This box sits at the tip of a drone's arm, covers the speed controller and carries the motor on its roof. Datum: the motor axis on the arm's mounting plate; x points outward.

- Plate: x from -85 to 52, y ±36. M3 threads at x = -80.5 and 47.5, y = ±31.5.
- Controller on the plate: 108 × 52 × 18 mm, centred at x = -18, with ears to x = -81 and 45. Its phase leads need 9 mm above it to turn.
- Motor base: a 108 mm flange with a pilot of 34 mm, 2 mm deep, and four M4 threads at (±17.3, ±17.3), screwed from below. The phase leads drop through a 19 mm hole at x = -40, in a rubber grommet that reaches down through the roof's hole and seals both.
- The motor's bell turns above the flange, 54 mm in radius.
- Loads: 260 N lift and 9 N m.
- Rain and mist outside, warm electronics inside, rotor wash all round.

We need 1,200 a year.

The box must be stiff enough for a motor, keep the rain off and conduct heat. I mill it from solid 6061: pocket, outside and holes from below, then roof and fins from above.

The roof is 31 mm above the plate and 3.5 mm thick, which leaves 9.5 mm over the controller for the leads. The side walls are 2.2 mm. The pocket's corners are cut off diagonally, so four solid posts remain for long M3 screws. Its 7 mm corner radii let a stout cutter reach the 27.5 mm depth. Lift acts nearer the outer screws, which take 260 × 80.5/128 ÷ 2 = 82 N each.

The roof has a 34 mm pilot hole, four 4.5 mm screw holes and the 19 mm hole for the leads, which their grommet seals. At the inner end, where the bell does not reach, six fins 10 mm high stand in the rotor wash. They end 57 mm from the axis, 3 mm clear of the bell. The controller's temperature is to be tested.

The part in OpenSCAD (millimetres):

```openscad
// Drive housing. z = 0 is the arm's axis, 26 mm below the face of the mounting plate.

$fn = 96;
eps = 0.01;

SIDES = [-1, 1];
// ISO 273 clearance holes
CLEAR_M3 = 3.4;
CLEAR_M4 = 4.5;
MOUNT_IN = -85;
MOUNT_OUT = 52;
MOUNT_W = 72;
Z_PLATE = 26;
Z_ROOF = 57;
ROOF_T = 3.5;
HOUSING_WALL = 2.2;
HOUSING_R = 5;
HOUSING_BOSS = 9;
POCKET_R = 5;
HOUSING_SCREWS = [for (x = [MOUNT_IN + 4.5, MOUNT_OUT - 4.5], side = SIDES) [x, side * (MOUNT_W / 2 - 4.5)]];
FIN_L = 28;
FIN_T = 3;
FIN_H = 10;
FIN_PITCH = 10.5;
FINS = 6;
BASE_PILOT_D = 34;
BASE_SCREW_R = 24.5;
PHASE_X = -40;
PHASE_D = 19;

function square_pattern(pitch) = [for (a = SIDES, b = SIDES) [a * pitch / 2, b * pitch / 2]];

BASE_SCREWS = square_pattern(BASE_SCREW_R * sqrt(2));

module housing_plan() {
    translate([(MOUNT_IN + MOUNT_OUT) / 2, 0])
        offset(r = HOUSING_R)
            square([MOUNT_OUT - MOUNT_IN - 2 * HOUSING_R, MOUNT_W - 2 * HOUSING_R], center = true);
}

module housing_pocket() {
    length = MOUNT_OUT - MOUNT_IN - 2 * HOUSING_WALL;
    width = MOUNT_W - 2 * HOUSING_WALL;
    corner = HOUSING_BOSS + 1;
    translate([(MOUNT_IN + MOUNT_OUT) / 2, 0])
        offset(r = POCKET_R + 2)
            offset(delta = -(POCKET_R + 2))
                hull() {
                    square([length, width - 2 * corner], center = true);
                    square([length - 2 * corner, width], center = true);
                }
}

module fins() {
    for (i = [0 : FINS - 1])
        translate([MOUNT_IN, (i - (FINS - 1) / 2) * FIN_PITCH - FIN_T / 2, Z_ROOF - eps])
            cube([FIN_L, FIN_T, FIN_H + eps]);
}

module hole(d) {
    translate([0, 0, Z_PLATE - 1])
        cylinder(d = d, h = Z_ROOF - Z_PLATE + 2);
}

module housing() {
    difference() {
        union() {
            translate([0, 0, Z_PLATE])
                linear_extrude(Z_ROOF - Z_PLATE)
                    housing_plan();
            fins();
        }
        linear_extrude(Z_ROOF - ROOF_T)
            housing_pocket();
        hole(BASE_PILOT_D);
        translate([PHASE_X, 0, 0])
            hole(PHASE_D);
        for (p = BASE_SCREWS)
            translate(p)
                hole(CLEAR_M4);
        for (p = HOUSING_SCREWS)
            translate(p)
                hole(CLEAR_M3);
    }
}

housing();
```
